In a powered suit, this part joins the curved shell round the thigh to the plate link beside it. Datum: the link's inner face, with x down the leg from a point 400 mm above the knee. The link has M5 threads at x = 270 and 292, y = ±17. Against the same face slides an 8 mm thick, 60 mm wide tongue, whose end stands anywhere from x = 188 to 248; screw washers on it reach x = 182. The shell is 4 mm thick and spans x = 182 to 262. Its flat lies 15 mm inward of the link, with 5.5 mm holes at x = 199 and 245, y = ±17. A strap 30 mm wide and 1.5 mm thick passes behind it at x = 222. The leg pushes fore and aft with up to 340 N, 80 mm inward of that flat. Twenty a year, for outdoor use.

The shell sits where the tongue slides, so the part is cranked: it is screwed to the link below the tongue's travel and reaches back over it.

It is milled from 50 × 15 mm 6061-T6 bar, 107 mm long, and anodised. The bar's 15 mm is just the distance from link to shell. The arm is cut away by 8.5 mm, which clears the 8 mm tongue by 0.5 mm, as far as x = 250. It starts at x = 192, clear of the washers.

The arm is 6.5 mm thick and carries four M5 threads for the shell. The 340 N twists it with about 28 N m, or 44 MPa, and at worst about 90 MPa in the strap's groove, where 4.5 mm remain. A groove 32 mm wide and 2 mm deep lets the strap pass, with a row of shell screws on either side of it.

The 8.5 mm foot starts at x = 262, where the shell ends, so a driver reaches its four screws. A 12 mm riser of full thickness joins arm and foot.

The part in build123d (millimetres):

```python
"""Thigh bracket."""

import math
from collections import namedtuple
from build123d import *

PITCH = {3: 0.5, 4: 0.7, 5: 0.8, 6: 1, 8: 1.25}
TAP_DRILL = {3: 2.5, 4: 3.3, 5: 4.2, 6: 5, 8: 6.8}
CLEARANCE = {3: 3.4, 4: 4.5, 5: 5.5, 6: 6.6, 8: 8.5}
SUNK_HEAD = 2.24  # ISO 10642, times the thread
DRILL_POINT = 118
LEAD_IN = 0.5
UP = (0, 0, 1)
Drilling = namedtuple("Drilling", "kind d places way depth through", defaults=[True])


def grid(xs, ys):
    return [(x, y) for x in xs for y in ys]


def at_z(z, points):
    return [(x, y, z) for x, y in points]


LAP_Y = 17
STRAP_W = 30
SPACER = (30, 50, 15)
Wrap = namedtuple("Wrap", "half depth r height t x straps rows front")
THIGH_WRAP = Wrap(84, 160, 60, 80, 4, 222, [0], [-23, 23], -1)
BRACKET_X, BRACKET_RISER, BRACKET_STEP, BRACKET_ROWS, STRAP_GROOVE = (192, 299), (250, 262), 8.5, (270, 292), 2


def corners(path, closed=False):
    """For each point of a path of (x, y[, radius]): where its rounding begins and ends, and the turn there (left is positive)."""
    spots, found = [Vector(p[0], p[1]) for p in path], []
    for k, here in enumerate(spots):
        if not closed and k in (0, len(spots) - 1):
            found.append((here, here, 0))
            continue
        come, go = (here - spots[k - 1]).normalized(), (spots[(k + 1) % len(spots)] - here).normalized()
        turn = math.atan2(come.cross(go).Z, come.dot(go))
        back = (path[k][2] if len(path[k]) > 2 else 0) * math.tan(abs(turn) / 2)
        found.append((here - come * back, here + go * back, math.degrees(turn)))
    return found


def outline(path):
    """The face inside a closed path of (x, y[, corner radius])."""
    found, edges = corners(path, closed=True), []
    for point, (a, b, _), (following, _, _) in zip(path, found, found[1:] + found[:1]):
        if (b - a).length > 1e-6:
            edges.append(Edge.make_tangent_arc(a, Vector(point[0], point[1]) - a, b))
        if (following - b).length > 1e-6:
            edges.append(Edge.make_line(b, following))
    face = Face(Wire(edges))
    return face if face.normal_at().Z > 0 else -face


def chamfered(section):
    """The points of a section of (radius, z[, chamfer]), with its chamfers cut."""
    points = []
    for k, (r, z, *size) in enumerate(section):
        for other in (section[k - 1], section[(k + 1) % len(section)]) if size else ():
            step = (Vector(other[0], other[1]) - Vector(r, z)).normalized() * size[0]
            points.append((r + step.X, z + step.Y))
        points += [] if size else [(r, z)]
    return points


def half_section(section):
    """A turned piece's half section, ready to revolve about z."""
    return Plane.XZ * outline(chamfered(section))


def drilled_depth(holes):
    """How far the drill's full diameter goes: past the thread or the reamer in a blind hole."""
    return holes.depth + (0 if holes.through else {"tap": 3 * PITCH.get(holes.d, 0), "ream": 1}.get(holes.kind, 0))


def drill_size(holes):
    return {"tap": TAP_DRILL.get(holes.d), "sunk": CLEARANCE.get(holes.d), "ream": round(holes.d - 0.2, 1)}.get(holes.kind, holes.d)


def drill(*patterns):
    """Takes hole patterns out of the piece that is being built."""
    for holes in patterns:
        r, core, deep = holes.d / 2, drill_size(holes) / 2, drilled_depth(holes)
        if holes.kind == "lead":
            wall = [(r + LEAD_IN, 0), (0, r + LEAD_IN)]
        elif holes.kind == "sunk":
            wall = [(r * SUNK_HEAD, 0), (core, r * SUNK_HEAD - core), (core, deep), (0, deep)]
        elif holes.through or holes.kind == "flat":
            wall = [(r, 0), (r, deep), (0, deep)]
        else:
            wall = [(r, 0), (r, holes.depth), *([(core, holes.depth), (core, deep)] if core < r else []), (0, deep + core / math.tan(math.radians(DRILL_POINT / 2)))]
        cutter = Solid.revolve(half_section([(0, 0), *wall]), 360, Axis.Z)
        add([Plane(place, z_dir=holes.way) * cutter for place in holes.places], mode=Mode.SUBTRACT)


def rectangle(x0, x1, y0, y1, r=0):
    return outline([(x0, y0, r), (x1, y0, r), (x1, y1, r), (x0, y1, r)])


def block(x0, x1, y0, y1, z0, z1, r=0, mode=Mode.ADD):
    """Adds a block with rounded upright edges to the piece that is being built, or takes it away."""
    extrude(Pos(0, 0, z0) * rectangle(x0, x1, y0, y1, r), z1 - z0, mode=mode)


BRACKET_SCREWS = grid(BRACKET_ROWS, [-LAP_Y, LAP_Y])


def shell_screws(wrap):
    return grid([wrap.x + row for row in wrap.rows], [-LAP_Y, LAP_Y])


BRACKET_STEPS = {"room for the tongue": (BRACKET_X[0], BRACKET_RISER[0], -BRACKET_STEP, 0), "foot": (BRACKET_RISER[1], BRACKET_X[1], -SPACER[2], -BRACKET_STEP),
                 "groove for the strap": (THIGH_WRAP.x - STRAP_W / 2 - 1, THIGH_WRAP.x + STRAP_W / 2 + 1, -SPACER[2], STRAP_GROOVE - SPACER[2])}
BRACKET_HOLES = [Drilling("tap", 5, at_z(-SPACER[2], shell_screws(THIGH_WRAP)), UP, SPACER[2] - BRACKET_STEP), Drilling("plain", CLEARANCE[5], at_z(-BRACKET_STEP, BRACKET_SCREWS), UP, BRACKET_STEP)]

_, width, t = SPACER
with BuildPart() as bracket:
    block(*BRACKET_X, -width / 2, width / 2, -t, 0)
    for start, end, low, high in BRACKET_STEPS.values():
        block(start, end, -width, width, low, high, mode=Mode.SUBTRACT)
    drill(*BRACKET_HOLES)

result = bracket.part
```
